Two opposed bolts, 200,000 a year, hold the shackle of an outdoor padlock against 3,000 N, half of it on each. Distances are from the lock's centreline, along the bolt: a cam stands at 5.5 mm when locked and gives way through a 45° ramp to 4 mm when the lock opens, and the shackle's leg begins at 11.3 mm, with a notch 1.8 mm deep whose 50° flanks push the bolt back as the leg rises. The zinc body guides the bolt in a 6.5 mm bore that steps down to 5.9 mm at 8.45 mm and opens into the leg's bore at 11.15 mm; the bolt must not fall out there while the leg is away, nor drop into a 2.2 mm wide groove that passes it on the leg.

A round bolt with no undercut can be cold headed from wire in one blow, which suits 200,000 a year. It is 420 stainless steel, hardened to 52 HRC, because the leg's flank pushes it against the cam with up to 1,500 × tan 50° = 1.8 kN.

The bolt is 7 mm long and reaches from 5.6 to 12.6 mm, so its nose stands 1.3 mm deep in the leg. The nose is a 50° cone to match the notch, with a 2.5 mm flat that bridges the 2.2 mm groove. The cam's 1.5 mm of retreat and the 0.1 mm gap let the nose come 0.3 mm clear of the leg.

The shank is 5.6 mm across and bears on 2.7 mm of the bore: 1,500 / (2.7 × 5.6) = 99 MPa on average. A 6.2 mm collar meets the bore's step after 0.15 mm and keeps the bolt in. The tail is a 45° cone for the cam's ramp.

The model, in OpenSCAD:

```openscad
// Bolt.

$fn = 96;

BAR = 8;
LEG = 15.3;
FLANK = 50;
ENGAGE = 1.3;
SLEEVE_D = 8;
RAMP = 45;
LEG_ROOM = 0.3;
BOLT_D = 5.6;
NOSE_D = 2.5;  // the flat nose bridges the swivel groove
TAIL_D = 1.6;
COLLAR_D = 6.2;
COLLAR_L = 2.7;
FIT = 0.1;
BOLT_THROW = ENGAGE + LEG_ROOM;
LAND_R = SLEEVE_D / 2 + BOLT_THROW - FIT;
BOLT_Y = LAND_R + FIT;
BOLT_L = LEG - BAR / 2 + ENGAGE - BOLT_Y;

// A round solid about z, from its [radius, z] corners.
module turned(profile) {
    rotate_extrude()
        polygon(concat(
            [[0, profile[0][1]]],
            profile,
            [[0, profile[len(profile) - 1][1]]]
        ));
}

// A tail for the cam's ramp at z = 0, a collar, and a conical nose for the leg's notch.
function bolt_profile() =
    let (r = BOLT_D / 2, collar = COLLAR_D / 2, tail = TAIL_D / 2, nose = NOSE_D / 2)
    [
        [tail, 0],
        [collar, (collar - tail) * tan(RAMP)],
        [collar, COLLAR_L],
        [r, COLLAR_L],
        [r, BOLT_L - (r - nose) / tan(FLANK)],
        [nose, BOLT_L]
    ];

turned(bolt_profile());
```
